This column is one of a mirrored pair that guides a robot's lift carriage and carries five shelves.

Datum: foot of the inner face, at its front edge; x aft, y outward, z up, in mm.
- Height 3,720. A foot plate clamps the outer face up to z = 232, with its face at y = 53. A head beam sits on top.
- Guide track: steel bar 16 x 20, centred at x = 48, back at y = 21. Rollers press it with 1.7 kN.
- Side rollers, 11 wide: run on a steel strip 18 x 1.5 in the inner face, at x = 108, with 330 N.
- Returning lift belt: 30 wide, at x 94 to 100, y 7 to 37, enclosed.
- Shelves: z = 440, 1,080, 1,720, 2,440 and 3,080; 150 N each on this side. Their M6 screws are at x = 145 and 233, and each has a 12 mm sensor.
- Carriage's guide shoe: hooks behind a lip at the front of the track's channel, with its toe from x = 5.5 and y = 6, and so keeps the rollers on the track.
- Tie to the other column: two M8 screws in the inner face, at x = 233, z = 2,214 and 2,286.
- Chain guard and its cap: M4 screws in the outer face, at x = 22, 195 and 222, between z = 265 and 1,985.
- Sensor cables run down inside.
- 0 to 40 °C. Fitters have no tall jig.
- 200 a year, plus the mirrored ones.

Nearly every demand is constant along the height, so it belongs in the section. An extrusion in 6063-T6, 250 x 52 mm, does that with one die. The mirrored column is the same profile turned end for end.

In front is an open channel. Two ribs hold the track sideways, and a T-slot behind it takes sliding nuts, so a long row of holes need not match the bar's. Next, two small lips hold the steel strip in a slot 19 mm wide, which lets strip and column grow apart.

Behind the channel, a closed chamber 18.5 x 42.5 mm houses the belt, and a larger one the cables. The inner face is 10 mm thick along the two lines of shelf screws, enough for M6 threads. Three round ports run the whole length and are tapped M8 at the top for the head beam.

After sawing, only holes remain, among them shelf threads, 16 mm sensor holes, and eight bolt and two dowel holes at the foot.

CAD program (CadQuery, mm):

```python
"""Right column. The brief's datum lies at x = 190, y = 298, z = 200 here; the axes point the same ways."""

import cadquery as cq

PITCH = {3: 0.5, 4: 0.7, 5: 0.8, 6: 1, 8: 1.25, 10: 1.5, 12: 1.75}
CLEAR = {3: 3.4, 4: 4.5, 5: 5.5, 6: 6.6, 8: 9, 10: 11, 12: 13.5}


def grid(xs, zs):
    """All points (x, z) of these coordinates."""
    return [(x, z) for x in xs for z in zs]


def outline(profile, points):
    """Draw a polygon of square corners; a corner (x, y, r) is rounded."""
    corners = []
    for a, b, c in zip([points[-1], *points], points, [*points[1:], points[0]]):
        before, at, after = (cq.Vector(p[0], p[1]) for p in (a, b, c))
        r = b[2] if len(b) > 2 else 0
        corners.append((r, at + (before - at).normalized() * r, at + (after - at).normalized() * r))
    profile = profile.moveTo(corners[0][2].x, corners[0][2].y)
    for r, start, end in [*corners[1:], corners[0]]:
        profile = profile.lineTo(start.x, start.y)
        if r > 0:
            profile = profile.tangentArcPoint(end, relative=False)
    return profile.close()


TOP_Z = 440
COLUMN_X, COLUMN_Y, COLUMN_Z = (190, 440), (298, 350), (200, 3920)
COLUMN_WALL = 5
CHANNEL_LIP = (COLUMN_X[0] + 10, COLUMN_Y[0] + 4)  # tip and back of the lip at the guide channel's front
TRACK_X, TRACK_W, TRACK_Y = 238, 16, (299, 319)
PORTS = [(313, 337), (428, 337), (379, 310)]  # screw ports of the extrusion
RIB_X = (335, 423)  # tapped ribs of the inner face
T_SLOT, T_SLOT_WALL = (6, 6, 11, 5), 3.5  # DIN 650, size 6: width and depth of the neck, then of the chamber
SIDE_TRACK_X = 298
SIDE_TRACK_W = 18
SIDE_TRACK_T = 1.5
SIDE_TRACK_SCREW = (295, COLUMN_Z[0] + 12)  # beside the web that stands behind the steel strip
SIDE_SLOT = (0.5, 1.5, 1, 2)  # play round the strip; a lip's reach over it, its thickness and its root
FOOT_BOLTS = grid((341, 399), range(240, 410, 55))
NUT_PLATE_SCREW = (370, 322)  # keeps the nut plate in place until the bolts are in
FOOT_DOWELS = grid((240, 289), (400,))
GUARD_Z = (TOP_Z + 1, 2150)
GUARD_SCREWS = grid((212,), range(545, 2150, 390)) + grid((385,), (465, 560))
CAP_H = 70
CAP_SCREWS = grid((212, 412), (GUARD_Z[1] + CAP_H / 2,))
TIE_X = RIB_X[1]
TIE_Z = 2450
TIE_SCREWS = grid((TIE_X,), (TIE_Z + 36, TIE_Z - 36))
SHELVES = (640, 1280, 1920, 2640, 3280)
SHELF_SCREWS = grid(RIB_X, (34, 54))
SHELF_SENSOR = (358, 40)


def column_section():
    """The right column's extrusion: guide channel in front, then the belt's chamber, then the cable chamber."""
    (x0, x1), (y0, y1), floor = COLUMN_X, COLUMN_Y, TRACK_Y[1]
    back, seat = y1 - COLUMN_WALL, TRACK_W / 2 + 0.1
    rib = [(seat + 3, floor, 1), (seat + 3, floor - 3, 1), (seat, floor - 3, 1), (seat, floor)]  # one each side of the track takes the rollers' push
    neck, lip, chamber, depth = T_SLOT
    slot = [(neck / 2, floor), (neck / 2, floor + lip), (chamber / 2, floor + lip), (chamber / 2, floor + lip + depth, 0.5)]
    boss, boss_y = chamber / 2 + T_SLOT_WALL, floor + lip + depth + T_SLOT_WALL
    ribs = [(TRACK_X + side * u, *rest) for side in (-1, 1) for u, *rest in (rib + slot)[::-side]]
    play, reach, thick, root = SIDE_SLOT
    flank, tip, crest, bed = SIDE_TRACK_W / 2 + play, SIDE_TRACK_W / 2 - reach, y0 - play - thick, y0 + SIDE_TRACK_T
    hook = [(flank + root, y0, 0.4), (flank + root, crest, 0.4), (tip, crest, 0.4), (tip, y0 - play, 0.4), (flank, y0 - play, 0.3), (flank, bed, 0.3)]
    hooks = [(SIDE_TRACK_X + side * u, *rest) for side in (-1, 1) for u, *rest in hook[::-side]]
    outer = [(x0, y0, 2), (CHANNEL_LIP[0], y0, 1), (*CHANNEL_LIP, 1), (x0 + 4, CHANNEL_LIP[1], 1), (x0 + 4, floor, 1), *ribs, (276, floor, 1), (276, y0, 1), *hooks,
             (352, y0, 1), (352, y0 + 4, 1), (410, y0 + 4, 1), (410, y0, 1), (x1, y0, 2), (x1, y1, 2), (x0, y1, 2)]
    front = [(x0 + 4, floor + 4, 1), (TRACK_X - boss, floor + 4, 1), (TRACK_X - boss, boss_y, 1), (TRACK_X + boss, boss_y, 1), (TRACK_X + boss, floor + 4, 1), (276, floor + 4, 1), (276, back, 1), (x0 + 4, back, 1)]
    belt = [(279.5, bed + 3, 1), (298, bed + 3, 1), (298, back, 1), (279.5, back, 1)]
    cables = [(301.5, bed + 3, 1), (328, bed + 3, 1), (328, y0 + 10, 1), (342, y0 + 10, 1), (342, y0 + 7.5, 1), (371, y0 + 7.5, 1), (371, y0 + 20, 6), (387, y0 + 20, 6), (387, y0 + 7.5, 1), (416, y0 + 7.5, 1),
              (416, y0 + 10, 1), (x1 - 4, y0 + 10, 1), (x1 - 4, 329, 1), (420, 329, 6), (420, back, 1), (321, back, 1), (321, 329, 6), (301.5, 329, 1)]
    section = cq.Workplane("XY", origin=(0, 0, COLUMN_Z[0]))
    for points in (outer, front, belt, cables):
        section = outline(section, points)
    return section.pushPoints(PORTS).circle((8 - PITCH[8]) / 2)


def shelf_points(points):
    return [(x, z + level_z) for level_z in SHELVES for x, z in points]


def column_body():
    top = cq.Workplane("XY", origin=(0, 0, COLUMN_Z[1]))
    inner = cq.Workplane("XZ", origin=(0, COLUMN_Y[0], 0))
    outer = cq.Workplane("XZ", origin=(0, COLUMN_Y[1], 0))
    return (
        column_section()
        .extrude(COLUMN_Z[1] - COLUMN_Z[0])
        .copyWorkplane(top)
        .pushPoints(PORTS)
        .hole(8, 22)
        .copyWorkplane(inner)
        .pushPoints(shelf_points(SHELF_SCREWS))
        .hole(6, 10)
        .copyWorkplane(inner)
        .pushPoints(TIE_SCREWS)
        .hole(8, 10)
        .copyWorkplane(inner)
        .pushPoints([SIDE_TRACK_SCREW])
        .hole(3, 10)
        .copyWorkplane(outer)
        .pushPoints(FOOT_BOLTS)
        .circle(CLEAR[12] / 2)
        .cutBlind(COLUMN_WALL)
        .copyWorkplane(outer)
        .pushPoints(FOOT_DOWELS)
        .circle(10 / 2)
        .cutBlind(COLUMN_WALL)
        .copyWorkplane(cq.Workplane("ZX", origin=(0, COLUMN_Y[1], 0)))
        .pushPoints([NUT_PLATE_SCREW[::-1]])
        .cskHole(CLEAR[5], 2 * 1.12 * 5, 90, COLUMN_WALL)
        .copyWorkplane(outer)
        .pushPoints(GUARD_SCREWS + CAP_SCREWS)
        .circle(4 / 2)
        .cutBlind(COLUMN_WALL)
    )


def make_right_column():
    return (
        column_body()
        .copyWorkplane(cq.Workplane("XZ", origin=(0, COLUMN_Y[0], 0)))
        .pushPoints(shelf_points([SHELF_SENSOR]))
        .hole(16, 8)
    )


result = make_right_column()
```
